This panel closes the right flank of a quadcopter against grass and knocks, 1,000 a year, and must come off without tools once roof and cheek are off. Origin on the ground under the aircraft's centre, nose toward -y, right toward -x. It can hold on to 5 mm posts at (-15.5, -28.5) and (-17.5, 28.5), free from z = 17.5 to 40.5, and at (-9.5, 80), free above 38.7. At the front, a cheek plate ends along y, z = (-73.3, 8.5), (-74.8, 16), (-66.3, 31), (-60.3, 32.5), (-56.3, 40.3), with its outer face at x = -18; a slot 1.1 mm deep lies under it up to z = 31.3, inboard of x = -16.5. Circuit boards reach out to x = -20.5, give off about 30 W in bursts and need air. A USB socket faces out at y = -2.3, z = 34. Motor leads 1.8 mm thick enter over the deck at z = 17.5, near y = -21 and 20. The roof, from z = 40.5 to 42.5, reaches out to x = -19.3 between y = -46 and -21, and to x = -21.3 between y = 23 and 32. Beside the panel, deck and arms end at y = -33.3; ahead of that, a floor plate reaches out to x = -16.2. Propellers sweep 65 mm round (-99, -55) and (-93, 85.6).

Soft, tool-free and a thousand a year points to one TPU moulding, with a wall that bulges out round the boards. The wall is 2 mm thick measured across the aircraft, but only about 1 mm square to its steepest folds. The panel has no screws. Closed sleeves, two on each of the two main posts, have 4.8 mm bores that grip the 5 mm posts, and the panel slides down over them. A strap, 2 mm thick and squeezed by 0.2 mm under the roof, ties the rear tip to the third post. In front, a 1.1 mm tongue lies in the slot under the cheek, so grass can't lift the edge up to z = 31. From there to z = 40.3 the slot gives no room for a tongue, and a plain edge would stand up to 1.5 mm proud of the cheek, where grass could catch and lift it. So that stretch is bevelled at about 45 degrees, down to x = -17.8 at the edge. This lies 0.2 mm behind the cheek's face, and the wall is still 1.2 mm thick there.

Five louvre ribs stiffen the front half, and vents between them let propeller wash in to the boards. The lower edge rises about 3 mm off the deck at two places, which lets the 1.8 mm motor leads through side by side. A rounded window, 18.6 by 7.4 mm, leaves room for the body of a USB plug. The sleeves have 1 degree of draft toward the inside, so the piece leaves its core once the bores are clear. These run across the core's pull, so the mould needs three sliding 4.8 mm pins, drawn out upward first.

The model, in FreeCAD:

```python
"""Right side panel."""

import FreeCAD as App
import Part
from FreeCAD import Vector
import math

WHEELBASE = 238
ARM_T = 7
PLATE_T = 2.5
TOP_T = 2
BOTTOM_Z = 5.5
ARM_Z = BOTTOM_Z + PLATE_T
MIDDLE_Z = ARM_Z + ARM_T
DECK_Z = MIDDLE_Z + PLATE_T
SHORT_STANDOFF = 23
TOP_Z = DECK_Z + SHORT_STANDOFF
ROOF_Z = TOP_Z + TOP_T
STANDOFF_D = 5
DRAFT = 1
GRIP = 0.2
FRONT_POST, MIDDLE_POST, TAIL_POST = (15.5, -28.5), (17.5, 28.5), (9.5, 80)
CAGE_OUT = 18
CHEEK_T = 1.5
PANEL_FRONT = [(-73, 8.5), (-74.5, 16), (-66, 31), (-60, 32.5), (-56, 40.3)]
TONGUE, TONGUE_T = [(-75.3, 8.5), (-77, 16), (-73.6, 22), (-67.3, 31)], 1.1  # the side panel's front edge, which lies under the cheek
BEVEL_X, BEVEL_WAY = 17.8, (1, 0.7, -0.9)  # the front edge above the tongue starts behind the cheek's face, and climbs this way at about 45 degrees
PANEL_T, RIB_ROOT, RIB_BEVEL, RIB_DRAFT = 2, 17, 1.8, 0.4
PANEL_ROWS = [(-78, (18.6, 4), (18.6, 14), (18.6, 20), (18.6, 24), (18.6, 30), (18.6, 35), (18.6, 38.5), (18.6, 46)),
              (-56, (18.6, 4), (18.6, 14), (18.6, 20), (18.6, 24), (18.6, 30), (18.6, 35), (18.6, 38.5), (18.6, 46)),
              (-47, (18.8, 4), (18.8, 14), (18.8, 20), (18.8, 24), (18.8, 30), (19, 36), (21.4, 39), (21.6, 46)),
              (-34, (19.4, 4), (19.8, 14), (20.2, 20), (20.2, 24), (20.2, 30), (21.4, 34.5), (21.9, 38), (21.5, 46)),
              (-23.5, (21, 4), (21, 17), (21, 21), (21, 23), (21, 31), (22.3, 33.5), (22, 38), (21.4, 46)),
              (-21, (23.6, 4), (24.6, 17), (25.4, 22.3), (24.6, 23.3), (24, 31), (23.2, 33.5), (22.2, 38), (21.4, 46)),
              (-14, (24, 4), (25.8, 18), (27.6, 24.6), (26.6, 25.8), (26.2, 34.2), (25, 35.2), (23.6, 38.3), (15, 46)),
              (10, (24, 4), (26, 19.6), (28.2, 28.8), (26.7, 30.2), (26, 38.9), (24.2, 39.9), (23.4, 40.5), (18, 46)),
              (16, (24, 4), (25.8, 20), (28.3, 29.7), (26.6, 31.2), (25.8, 37.2), (25, 39.4), (24, 40.8), (19.4, 46)),
              (23.5, (24, 4), (25.4, 20.8), (28.4, 31), (26, 32.3), (24.6, 37), (24.4, 39), (24.2, 40.6), (23, 46)),
              (33, (23.6, 4), (25, 18), (26, 23.4), (25.2, 29), (24.4, 36), (24, 39), (23.8, 41), (23.2, 46)),
              (40, (22.6, 4), (24, 18), (24, 23), (23.6, 29), (23, 36), (22.6, 37.4), (21, 39.4), (19, 46)),
              (52, (21, 4), (21.4, 18), (21.6, 23), (21.6, 29), (21.2, 36), (21, 37.7), (19.4, 39.6), (18.6, 46)),
              (71, (18, 4), (18.4, 18), (18.6, 23), (18.8, 29), (19, 36), (19, 41), (18.4, 42.5), (18.2, 46))]
PANEL_SIDE = [*PANEL_FRONT, (-50.5, 40.3), (-49.5, 42.8), (-21.5, 41.8), (-18, 40.2), (10.5, 41), (14.5, 44), (34.5, 43), (39, 39.8), (52, 40.2), (62, 42.2), (66, 42), (66, 36.5), (47, 28),
              (46, 23), (42, DECK_Z), (32, DECK_Z), (27, 20.8), (12.5, 20), (10.5, DECK_Z), (-12, DECK_Z), (-14.5, 20.2), (-27, 20.2), (-31, DECK_Z), (-34, DECK_Z), (-34, 13.5), (-38, 7), (-68.5, 7)]
RIBS = [[(-58, 18.4, 38.6, 40.6), (-50.5, 20.5, 38.4, 40.8), (-43, 22.2, 38, 40), (-41.5, 20.5, 38.4, 39.6)],
        [(-62, 18.4, 32.2, 35.3), (-54.5, 21, 31.3, 34.7), (-37, 21.8, 30.5, 33.7), (-29, 22.2, 31, 34.3), (-24, 21.4, 31.8, 33.2)],
        [(-70, 18.4, 25, 28), (-61, 21.4, 23.9, 27.1), (-35, 22, 22.9, 26.3), (-24, 22.2, 25.4, 28.7)],
        [(-75, 18.4, 17.8, 20.4), (-66, 21.4, 16.9, 19.6), (-35.5, 22, 15.5, 18.8), (-22, 23.4, 20, 23)],
        [(-76, 18.4, 8.3, 12.8), (-69, 21.2, 7.8, 12.2), (-33, 21.4, 7.8, 10.8)]]
VENTS = [[(-50.4, 37.6), (-45, 37.4), (-45.8, 35.8), (-50, 35.8)], [(-54, 30.4), (-47.8, 30), (-49.6, 28.2), (-54.2, 28.4)], [(-62, 23.2), (-54.8, 23), (-57, 20.8), (-62, 20.9)],
         [(-67, 16.2), (-62.5, 16), (-64.2, 13.6), (-67, 13.6)], [(-57, 15.4), (-41, 14.8), (-42, 13.4), (-56, 14)],
         [(-24.8, 32.8), (-22.6, 32.6), (-21.4, 30.5), (-21.6, 26.8), (-22.4, 24.6), (-23.2, 24.6), (-23.2, 29.6), (-24.8, 31.2)], [(56.5, 36), (60, 37.8), (61.5, 37.2), (57, 34.6)]]
PLAQUES, PLAQUE_T = [[(-26.5, 34), (-22, 34), (-19.4, 31), (-19.8, 25.6), (-21.6, 23), (-23.4, 23), (-23.4, 29.4), (-26.5, 32)],
                     [(13.5, 38), (17.5, 39.8), (25, 38.4), (29, 31.4), (23, 32.4), (15.5, 31.6)], [(14.5, 28.4), (23.5, 29.8), (30.5, 23), (25.5, 22), (18, 23.6)]], 0.6
PANEL_EYE = (63.4, 40.6, 1.3)  # y, z, diameter
LUG_D, LUGS_Z = 7.4, [(DECK_Z, DECK_Z + 5), (TOP_Z - 6, TOP_Z)]  # closed sleeves round the standoffs
STRAP, STRAP_T = [(18.2, 58), (18.2, 66), (13, 81.2), (6.4, 78)], 2  # ties the panel's tip to the tail standoff
USB_WINDOW = (18.6, 7.4, -2.3)  # length, height, y; in the right panel only
POST_BORE = STANDOFF_D - GRIP
BOARD_T = 1.6
THIN_NUT_H = 1.5
GROMMET_FOOT = 3.8
GROMMET_LIP = 1.5
GROMMET_H = GROMMET_FOOT + BOARD_T + GROMMET_LIP
HEAT_T = 1.2
ESC_Z = DECK_Z + THIN_NUT_H + GROMMET_FOOT
FC_Z = ESC_Z + GROMMET_H + HEAT_T


def polygon(points):
    """A closed wire through the points."""
    corners = [Vector(*point) for point in points]
    return Part.makePolygon([*corners, corners[0]])


def prism(points, x0, x1):
    """A (y, z) outline drawn out from x0 to x1."""
    face = Part.Face(polygon([(x0, y, z) for y, z in points]))
    return face.extrude(Vector(x1 - x0, 0, 0))


def lofted(sections):
    """A solid with straight sides through sections of corner points."""
    return Part.makeLoft([polygon(section) for section in sections], True, True)


def inside_panel(depth, back=0):
    """All that lies more than so far inside the side panel's outer face, back to the plane x = back."""
    return lofted([[*((x - depth, y, z) for x, z in face), (back, y, face[-1][1]), (back, y, face[0][1])] for y, *face in PANEL_ROWS])


def panel_lug(post, low, high, web=None):
    """A sleeve for the standoff and its web to the wall, with draft toward the middle of the aircraft."""
    (x, y), r, reach = post, LUG_D / 2, 10
    flare = reach * math.tan(math.radians(DRAFT))
    web = web or [(x, y - r), (x + reach, y - r - flare), (x + reach, y + r + flare), (x, y + r)]
    web = [Vector(px, py, low - 1) for px, py in web]
    centre = Vector(x, y, low - 1)

    # the outline starts where the web's first side leaves the sleeve
    start = web[0] - centre
    along = (web[1] - web[0]).normalize()
    inset = start.dot(along)
    web[0] = web[0] + along * (math.sqrt(inset**2 + r**2 - start.dot(start)) - inset)

    chord = web[0] - web[-1]
    middle = centre + Vector(chord.y, -chord.x, 0).normalize() * r
    outline = Part.Wire([Part.makePolygon(web), Part.Arc(web[-1], middle, web[0]).toShape()])
    lug = Part.Face(outline).extrude(Vector(0, 0, high - low + 2))

    side = [(x - reach, low + flare), (x + reach, low - flare), (x + reach, high + flare), (x - reach, high - flare)]
    face = Part.Face(polygon([(px, -WHEELBASE, pz) for px, pz in side]))
    return lug.common(face.extrude(Vector(0, 2 * WHEELBASE, 0)))


def post_pins(posts, low, high):
    """The bores that grip the standoffs."""
    return [Part.makeCylinder(POST_BORE / 2, high - low, Vector(x, y, low)) for x, y in posts]


def before_panel(x0, x1):
    """The room in front of the panel's edge, beside its tongue."""
    (y0, z0), (y1, z1) = PANEL_FRONT[0], PANEL_FRONT[2]
    return prism([(y0, z0 - 1), *PANEL_FRONT[:3], (y1, z1 + 1), (y0 - 6, z1 + 1), (y0 - 6, z0 - 1)], x0, x1)


def before_bevel():
    """The room outside the bevel on the front edge above the tongue."""
    (y0, z0), (y1, z1), (y2, z2) = PANEL_FRONT[2:]
    ahead, above = 2 * y0 - y1, 2 * z2 - z1
    way = Vector(*BEVEL_WAY)
    outline = [(ahead, 2 * z0 - z1), (y1, z1), (2 * y2 - y1, above), (ahead, above)]
    face = Part.Face(polygon([(BEVEL_X, y, z) for y, z in outline]))
    return face.translated(way * -1).extrude(way * 5)


def make_left_side_panel():
    under_cheek = CAGE_OUT - CHEEK_T
    panel = inside_panel(0)
    for rib in RIBS:
        panel = panel.fuse(lofted([[(RIB_ROOT, y, low - RIB_DRAFT), (x, y, low), (x, y, high), (RIB_ROOT, y, high + RIB_BEVEL)] for y, x, low, high in rib]))
    for points in PLAQUES:
        panel = panel.fuse(prism(points, RIB_ROOT, 40).common(inside_panel(-PLAQUE_T)))
    panel = panel.cut(inside_panel(PANEL_T, -1))
    panel = panel.common(prism(PANEL_SIDE, 0, 40))
    panel = panel.cut(before_bevel())
    for points in VENTS:
        panel = panel.cut(prism(points, 0, 40))
    y, z, diameter = PANEL_EYE
    panel = panel.cut(Part.makeCylinder(diameter / 2, 40, Vector(0, y, z), Vector(1, 0, 0)))
    tongue = prism([*TONGUE, *((y + 2, z) for y, z in PANEL_FRONT[2::-1])], under_cheek - TONGUE_T, RIB_ROOT)
    panel = panel.fuse(tongue.cut(before_panel(under_cheek, 40)))
    room = inside_panel(PANEL_T / 2)
    for post in (FRONT_POST, MIDDLE_POST):
        for heights in LUGS_Z:
            panel = panel.fuse(panel_lug(post, *heights).common(room))
    panel = panel.fuse(panel_lug(TAIL_POST, TOP_Z - STRAP_T, TOP_Z, [STRAP[-1], *STRAP[:-1]]))
    for pin in post_pins([FRONT_POST, MIDDLE_POST, TAIL_POST], 0, ROOF_Z):
        panel = panel.cut(pin)
    return panel.removeSplitter()


length, height, y = USB_WINDOW
panel = make_left_side_panel().mirror(Vector(0, 0, 0), Vector(1, 0, 0))
window = Part.makeBox(40, length, height, Vector(-40, y - length / 2, FC_Z + BOARD_T + 1.6 - height / 2))
window = window.makeFillet(2.5, [e for e in window.Edges if e.BoundBox.XLength > 39])

result = panel.cut(window)
Part.show(result)
```
